This arm holds one end of a track idler's axle and slides with it when the track is tensioned. Take the idler axis as datum, x forward.

The axle end is flat, 25 mm across, with an M10 thread in its middle; it and a 32 mm spacer round it meet the arm's inner face. A bridge block, 40 high and 20 thick, joins the arm to its partner; it lies from x = -164 to -144 and ends at the arm's inner face. The arm runs in a channel 51 high, centred on the axis, with a side plate 8.5 mm outside the inner face. The idler's rim turns 1.5 mm inside that face. In front, the belt passes 137 mm from the axis.

In reverse the track pushes each arm back with up to 6.3 kN. There's mud and grit in the channel. We need 80 a year.

With 8.5 mm between axle end and side plate, the arm can be 8 mm thick and still slide. That leaves no room for a screw head, so the axle's M10 screw is countersunk, with its head 0.2 mm under the face.

The arm is 50 high in the 51 channel, which guides it with half a millimetre above and below. In compression 6,300 N over 50 x 8 is 16 MPa. Through the countersink about 277 mm² remain, or 23 MPa, so plain S235 is ample and welds well to the bridge.

It's a flat laser-cut blank with one countersunk hole. It ends flush with the bridge's rear face and runs 30 mm past the axis, where its corners are rounded to 6 mm. It is coated after welding.

The model, in OpenSCAD:

```openscad
// Fork arm.

$fn = 96;

CLEAR = 11;  // M10, ISO 273 medium
SUNK_HEAD = 2.24;  // ISO 10642 head, in diameters
SINK = 0.2;  // countersunk heads lie this far under the face

TRACK_PITCH = 60;
TRACK_LINKS = 49;
SPROCKET_TEETH = 15;
SPROCKET_X = -548;
WHEEL_BASE = (TRACK_LINKS - SPROCKET_TEETH) * TRACK_PITCH / 2;
IDLER_X = SPROCKET_X + WHEEL_BASE;
FORK_T = 8;
FORK_H = 50;
FORK_FRONT = 30;
FORK_R = 6;
BRIDGE_X = 308;

eps = 0.01;

// Clearance hole with a 90 degree countersink.
module sunk_hole(m, depth, above = eps) {
    rim = SUNK_HEAD * m / 2 + SINK;
    bore = CLEAR / 2;
    rotate_extrude()
        polygon([
            [0, above],
            [0, -depth - eps],
            [bore, -depth - eps],
            [bore, bore - rim],
            [rim + above, above]
        ]);
}

module fork_arm() {
    back = BRIDGE_X - IDLER_X;
    difference() {
        linear_extrude(FORK_T)
            hull() {
                translate([back, -FORK_H / 2])
                    square([1, FORK_H]);
                for (side = [-1, 1])
                    translate([FORK_FRONT - FORK_R, side * (FORK_H / 2 - FORK_R)])
                        circle(FORK_R);
            }
        translate([0, 0, FORK_T])
            sunk_hole(10, FORK_T);
    }
}

fork_arm();
```
